Hold a webcam still in a robot's head, through falls of 50 g, without squeezing it hard.

Datum: the middle of the camera's front face; x sideways, y to the rear, z up. The camera is 62 mm wide, 24 mm high, 18 mm deep and weighs 45 g. Its front rests on two ribs of the head, near x ±27. The head also has two posts, 7 mm across, at x ±38, z 0. They end at y 8 and have pilot holes for 2.9 x 9.5 mm tapping screws, driven from behind.

The lead leaves from the middle of the camera's back. Two self-adhesive foam pads, 10 x 20 x 3 mm, are in stock and work best squeezed to 2 mm. The space behind is free to y 35. One per robot, four robots a year.

The ribs already stop the camera at the front, so this piece only has to locate it sideways and press from behind. It is an open box, printed in ABS on its back, with supports under the two ears.

The box takes the rear 10 mm of the camera with 0.3 mm of play all round. Its floor lies at y 20, which leaves 2 mm behind the camera for the foam. The two pads, at x ±24, sit almost directly behind the ribs, so they push the case straight onto them and do not bend it.

At 50 g the camera pulls with 0.045 x 9.81 x 50 = 22 N. That is 0.055 MPa on the foam and 11 N on each screw. Walls and floor are 2 mm, and the ears 2.5 mm.

A 36 x 14 mm window in the floor passes the lead and leaves solid ground for both pads.

The model, in FreeCAD:

```python
"""Camera cradle."""

import FreeCAD as App
import Part
from FreeCAD import Vector

THICK_WALL = 2
GAP = 0.3
FOAM_FITTED = 2
BOSS_FLOOR = 2.5
HEAD_FRONT = -33.5
SMILE_R = 19
CAMERA = (62, 18, 24)
CAMERA_Y = HEAD_FRONT + 6.4
CRADLE_SCREW = 38
CRADLE_WINDOW = (36, 14)


def block(xs, ys, zs):
    return Part.makeBox(abs(xs[1] - xs[0]), abs(ys[1] - ys[0]), abs(zs[1] - zs[0]), Vector(min(xs), min(ys), min(zs)))


def slot(length, d, y, z, depth):
    """A slot along x, with length between its end centres; it runs from y towards the back."""
    x, r = length / 2, d / 2
    wire = Part.Wire([
        Part.LineSegment(Vector(-x, y, z - r), Vector(x, y, z - r)).toShape(),
        Part.Arc(Vector(x, y, z - r), Vector(x + r, y, z), Vector(x, y, z + r)).toShape(),
        Part.LineSegment(Vector(x, y, z + r), Vector(-x, y, z + r)).toShape(),
        Part.Arc(Vector(-x, y, z + r), Vector(-x - r, y, z), Vector(-x, y, z - r)).toShape(),
    ])
    return Part.Face(wire).extrude(Vector(0, depth, 0))


CRADLE_SCREWS = [(s * CRADLE_SCREW, -SMILE_R) for s in (-1, 1)]
CRADLE_Y, CRADLE_FLOOR = CAMERA_Y + 8, CAMERA_Y + CAMERA[1] + FOAM_FITTED


def make_camera_cradle():
    """Its two foam pads press the camera against the head's ribs. The origin is the head's; the middle of the camera's front face lies at (0, -27.1, -19)."""
    (w, _, h), z, rim = CAMERA, -SMILE_R, GAP + THICK_WALL
    part = block((-w / 2 - rim, w / 2 + rim), (CRADLE_Y, CRADLE_FLOOR + THICK_WALL), (z - h / 2 - rim, z + h / 2 + rim))

    bosses = slot(2 * CRADLE_SCREW, 10, CRADLE_Y, z, BOSS_FLOOR)
    for sx, sz in CRADLE_SCREWS:
        bosses = bosses.cut(Part.makeCylinder(3.2 / 2, BOSS_FLOOR, Vector(sx, CRADLE_Y, sz), Vector(0, 1, 0)))
    part = part.fuse(bosses).removeSplitter()

    part = part.cut(block((-w / 2 - GAP, w / 2 + GAP), (CAMERA_Y, CRADLE_FLOOR), (z - h / 2 - GAP, z + h / 2 + GAP)))

    ww, wh = CRADLE_WINDOW
    window = block((-ww / 2, ww / 2), (CRADLE_FLOOR, CRADLE_FLOOR + THICK_WALL), (z - wh / 2, z + wh / 2))
    corners = [e for e in window.Edges if abs(e.Vertexes[0].Y - e.Vertexes[1].Y) > THICK_WALL / 2]
    window = window.makeFillet(4, corners)
    return part.cut(window)


result = make_camera_cradle()
Part.show(result)
```
